- 100,000 a year of this hand, for a small quadcopter. Each holds one rotor shaft and its motor in mesh.
- Datum: rotor axis at floor level; u toward the craft's end, v outboard, z up.
- Shell above: 2.8 mm bosses at (-7.2, -11.4) and (6.6, -10.6) end at z 30.6, one at (4, 12.6) at z 28.8. 1.4 mm screws enter from below.
- Pod around the deck: walls' inner faces at u -15.5 and 13.0, v -13.5 and 15.5. Those at u -15.5 and v -13.5 end near v -5 and u -5, where the arm opens between walls at about 50° to u. Toward the arm, the lower shell lies level with the deck and ends 16.7 mm from the rotor along the craft's diagonal. Two 2.9 mm bosses for the leg pass the deck at (-14.4, 14.4) and (11.7, 12.2).
- Shaft: two ball bearings, 2 × 5 × 2.5 mm. The upper one's top is at z 30.6; a retaining clip needs the space below z 17.7.
- Motor: 8.5 × 20 mm, axis at (-9.6, 7.2), 12.0 from the rotor's; front face z 29.6. It comes from below with a 4.0 mm pinion fitted, and sheds 3 W.
- A wheel of 21.1 mm turns above z 31. Two 0.7 mm motor leads must pass it beyond u -12.
- Loads: 0.53 N thrust, 10 mN m at the rotor, up to 74 N sideways on a bearing in a crash (25 N on the hub at z 49.8).

Gear mesh depends on the 12.0 mm between the axes, so one moulding holds both bearings and the motor. PA6 takes knocks and a warm motor.

A 1.0 mm deck lies against the bosses. The bearing tube hangs from it to z 17.7, as low as the clip allows, which puts the bearings 10.4 mm apart. 74 N on a seat of 5 × 2.5 mm is 5.9 MPa, far below the 40 MPa or so at which moist PA6 yields. Six small crush ribs hold each outer ring, so the bore needs no fine tolerance.

Four ribs grip the motor over its top 6 mm and leave gaps for air. Its face stops against the deck, and the pinion passes a 4.6 mm hole.

A cup fits the lower boss and locates the carrier; a ring on the boss at (-7.2, -11.4) stops it turning. A round ring would also tie the 26.5 mm between the two bosses: both fits together would leave about 0.1 mm, and damp alone can lengthen PA6 by 0.5%, or 0.13 mm. So the ring's bore is a slot, 2.9 mm wide and 3.3 mm long on the line to the cup, which leaves the boss 0.25 mm each way along that line. The screw holes there and at (6.6, -10.6) are 1.8 mm and leave a 1.4 mm screw 0.2 mm each way; holes of 1.6 mm would leave only 0.1 mm and tie the deck in the ring's place. Five gussets, 3.6 mm deep, run from tube and sleeve toward the screws, because the thin deck alone would bend in a knock. A fence with two posts pinches the leads clear of the wheel.

The part in CadQuery (millimetres):

```python
"""Carrier A."""

import math
import cadquery as cq

DIAGONAL = 251
ROTOR = round(DIAGONAL / 2 / math.sqrt(2), 2)  # x and y of each rotor axis
WALL = 1.0
RIB_DRAFT = 0.55
PLAY, CLOSE_PLAY = 0.2, 0.1  # between mouldings that nest, and between those that key each other
CRUSH = 0.1  # by which a rib bites on each side of what it holds
CARRIER_SCREW = (1.4, 4, 1.1, 1.6)
BOSS_D = 2.8
RIM = 30.4
NOSE, NOSE_CORNER = 52, 34
WAIST_APEX = 0.6
POD_U, POD_V = (-16.5, 14), (-14.5, 16.5)
POD_R, ARM_R, ARM_MOUTH = 5, 4, -4.4
MOTOR_LEAD = 0.7
PINCH = 0.1
PROUD = 0.8  # below the rim
FLOOR = RIM - PROUD
ARM_END = 16.7  # from the rotor, along the diagonal
MODULE = 0.3
PINION_TEETH = 11
GEAR_TEETH = 69
CENTRES, MOTOR_ANGLE = MODULE * (PINION_TEETH + GEAR_TEETH) / 2, 143
MOTOR_U, MOTOR_V = CENTRES * math.cos(math.radians(MOTOR_ANGLE)), CENTRES * math.sin(math.radians(MOTOR_ANGLE))
MOTOR_D = 8.5
DECK = FLOOR + WALL
TUBE_D, TUBE_BOTTOM, SLEEVE_D, SLEEVE_BOTTOM = 8.4, 17.7, 10.4, 23.5
BEARING = (2, 5, 2.5)
CARRIER_SCREWS = [(-7.2, -11.4, 0), (4, 12.6, 1.8), (6.6, -10.6, 0)]  # u, v, how far the boss sinks into the deck
RING_SLOT, FREE_HOLE = 3.3, 1.8  # length of the ring's bore, and the screw holes away from the cup: they let the deck grow in damp
DECK_RIB, FENCE_U, FENCE_V, FENCE_T, FENCE_H = (1.2, 3.6), -12.4, (-2.5, 9.2), 0.8, 2.9
LEAD_CLIPS = (6, -1)  # v of the two posts that pinch the motor's leads against the fence


def slope(degrees):
    return math.tan(math.radians(degrees))


def rounded(corners):
    """A pending outline through corners (x, y) or (x, y, radius)."""
    face = cq.Face.makeFromWires(cq.Wire.makePolygon([cq.Vector(*c[:2]) for c in corners], close=True))
    for x, y, *radius in corners:
        if radius:
            corner = cq.Workplane(obj=face).vertices(cq.NearestToPointSelector((x, y, 0))).val()
            face = face.fillet2D(radius[0], [corner])
    return cq.Workplane(obj=face.outerWire()).toPending()


def turned(profile):
    """A solid about Z from corners (radius, z)."""
    return cq.Workplane("XZ").polyline(profile).close().revolve(360, (0, 0), (0, 1))


def post(x, y, start, end, d):
    """A drafted boss with diameter d at its free end, start, that grows upward to its root, end."""
    root = d / 2 + (end - start) * slope(RIB_DRAFT)
    return cq.Solid.makeCone(d / 2, root, end - start, cq.Vector(x, y, start), cq.Vector(0, 0, 1))


def pin(x, y, start, end, d):
    return cq.Solid.makeCylinder(d / 2, end - start, cq.Vector(x, y, start), cq.Vector(0, 0, 1))


def plan(inset):
    """The shell's outline at the rim, round one pod and its arm, from the rotor axis."""
    return rounded([
        (NOSE - ROTOR, NOSE_CORNER - ROTOR), (ARM_MOUTH, POD_V[0], ARM_R), (POD_U[1], POD_V[0], POD_R),
        (POD_U[1], POD_V[1]), (POD_U[0], POD_V[1]), (POD_U[0], ARM_MOUTH, ARM_R), (-ROTOR, WAIST_APEX - ROTOR),
    ]).offset2D(-inset, "intersection")


def past_arm_end(reach):
    """The room that lies nearer to the rotor than reach, along its diagonal."""
    return (
        cq.Workplane("XY")
        .box(60, 60, WALL, centered=(False, True, False))
        .translate((DIAGONAL / 2 - reach, 0, 0))
        .rotate((0, 0, 0), (0, 0, 1), 45)
        .translate((-ROTOR, -ROTOR, 0))
    )


def crush_ribs(d, wall, mouth, end, count):
    """Ribs on a bore of radius wall that bite on a round part of diameter d, with a ramp at the mouth."""
    crest, ramp = d / 2 - CRUSH, math.copysign(2 * (wall - d / 2 + CRUSH), end - mouth)
    bars = (
        cq.Workplane("XY", origin=(0, 0, mouth))
        .polarArray(d / 2, 180 / count, 360, count)
        .rect(2, d / 8)
        .extrude(end - mouth)
    )
    return turned([(wall + 0.02, mouth), (crest, mouth + ramp), (crest, end), (wall + 0.2, end), (wall + 0.2, mouth)]).intersect(bars)


def motor_socket():
    """The room for the 8.5 mm can: four ribs grip it and leave gaps for air."""
    wall = MOTOR_D / 2 + 0.2
    room = turned([(0, SLEEVE_BOTTOM - 1), (wall, SLEEVE_BOTTOM - 1), (wall, FLOOR), (2.3, FLOOR), (2.3, DECK + 0.01), (0, DECK + 0.01)])
    return room.cut(crush_ribs(MOTOR_D, wall, SLEEVE_BOTTOM, FLOOR + 0.5, 4))


def deck_rib(start, screw, radius):
    """A gusset under the deck, from a tube of that radius toward a screw; it ends short of the screw's head."""
    thick, deep = DECK_RIB
    way = cq.Vector(*screw) - cq.Vector(*start)
    end = way.Length - BOSS_D / 2 - 0.3
    return (
        cq.Workplane(cq.Plane(origin=(*start, FLOOR), xDir=(way.x, way.y, 0), normal=(way.y, -way.x, 0)))
        .polyline([(radius - 0.4, 0.1), (radius - 0.4, -deep), (radius + 1, -deep), (end, -0.8), (end, 0.1)])
        .close()
        .extrude(thick / 2, both=True)
    )


def clock_ring(boss, cup):
    """A ring round a boss, with a lead-in; its bore is a slot that points at the cup, so it stops the deck turning but lets it grow."""
    wide = BOSS_D + CLOSE_PLAY
    return (
        cq.Workplane(cq.Plane(origin=(*boss, DECK - 0.1), xDir=(cup[0] - boss[0], cup[1] - boss[1], 0), normal=(0, 0, 1)))
        .slot2D(RING_SLOT + 1.6, wide + 1.6)
        .slot2D(RING_SLOT, wide)
        .extrude(0.7)
        .faces(">Z")
        .edges()
        .chamfer(0.2)
    )


def make_carrier_a():
    """Deck, bearing tube and motor sleeve."""
    seat, shoulder, tube, sleeve = BEARING[1] / 2 + 0.05, BEARING[1] / 2 - 0.4, TUBE_D / 2, SLEEVE_D / 2
    (*ring, _), (*cup, sunk), (*third, _) = CARRIER_SCREWS
    motor = (MOTOR_U, MOTOR_V)

    edge = rounded([(-30, -30), (30, -30), (30, 9.8), (8, 9.8, 1), (6.6, 15.2, 2), (1.4, 15.2, 2), (MOTOR_U, 9.8), (-30, 9.8)])
    carrier = (
        plan(WALL + PLAY)
        .extrude(WALL)
        .intersect(past_arm_end(ARM_END - 0.2))
        .intersect(edge.extrude(WALL))
        .translate((0, 0, FLOOR))
        .union(pin(*motor, FLOOR, DECK, 2 * (sleeve + 0.15)))
        .union(post(0, 0, TUBE_BOTTOM, FLOOR + 0.1, 2 * tube))
        .union(post(*motor, SLEEVE_BOTTOM, FLOOR + 0.1, 2 * sleeve))
        .union(pin(*cup, FLOOR - sunk, FLOOR + 0.1, BOSS_D + 1.9))
        .union(clock_ring(ring, cup))  # the cup locates the carrier on one boss, and this ring clocks it on another
    )
    for screw in (ring, cup, third):
        carrier = carrier.union(deck_rib((0, 0), screw, tube))
    for screw in (ring, cup):
        carrier = carrier.union(deck_rib(motor, screw, sleeve))

    # web from tube to sleeve
    web = (
        cq.Workplane(cq.Plane(origin=(0, 0, FLOOR + 0.1), xDir=(*motor, 0), normal=(0, 0, -1)))
        .moveTo(CENTRES / 2 - 0.4, 0)
        .rect(4, 1.1)
        .extrude(FLOOR - SLEEVE_BOTTOM - 1, taper=0.75)
    )
    # a fence keeps the leads off both gears, and two posts pinch them against it
    fence = (
        cq.Workplane("XY", origin=(0, 0, DECK))
        .moveTo(FENCE_U, sum(FENCE_V) / 2)
        .slot2D(FENCE_V[1] - FENCE_V[0], FENCE_T, 90)
        .pushPoints([(FENCE_U - FENCE_T - 2 * MOTOR_LEAD + PINCH, v) for v in LEAD_CLIPS])
        .slot2D(2, FENCE_T, 90)
        .extrude(FENCE_H)
    )
    bore = turned([(0, TUBE_BOTTOM - 1), (seat + 0.3, TUBE_BOTTOM - 1), (seat + 0.3, TUBE_BOTTOM), (seat, TUBE_BOTTOM + 0.3), (seat, TUBE_BOTTOM + BEARING[2]),
                   (shoulder - 0.1, TUBE_BOTTOM + BEARING[2]), (shoulder, DECK - BEARING[2]), (seat, DECK - BEARING[2]), (seat, DECK - 0.3), (seat + 0.3, DECK),
                   (seat + 0.3, DECK + 1), (0, DECK + 1)])
    carrier = (
        carrier.union(web)
        .union(fence)
        .cut(bore)
        .union(crush_ribs(BEARING[1], seat, TUBE_BOTTOM + 0.3, TUBE_BOTTOM + BEARING[2] + 0.1, 6))
        .union(crush_ribs(BEARING[1], seat, DECK - 0.3, DECK - BEARING[2] - 0.1, 6))
        .cut(motor_socket().translate((*motor, 0)))
    )
    for screw in (ring, third):
        carrier = carrier.cut(pin(*screw, FLOOR - 3, DECK + 1, FREE_HOLE))
    return (
        carrier.cut(pin(*cup, FLOOR - 3, DECK + 1, CARRIER_SCREW[3]))
        .cut(pin(*cup, DECK - sunk, DECK + 1, BOSS_D + CLOSE_PLAY + 0.04))
    )


result = make_carrier_a()
```
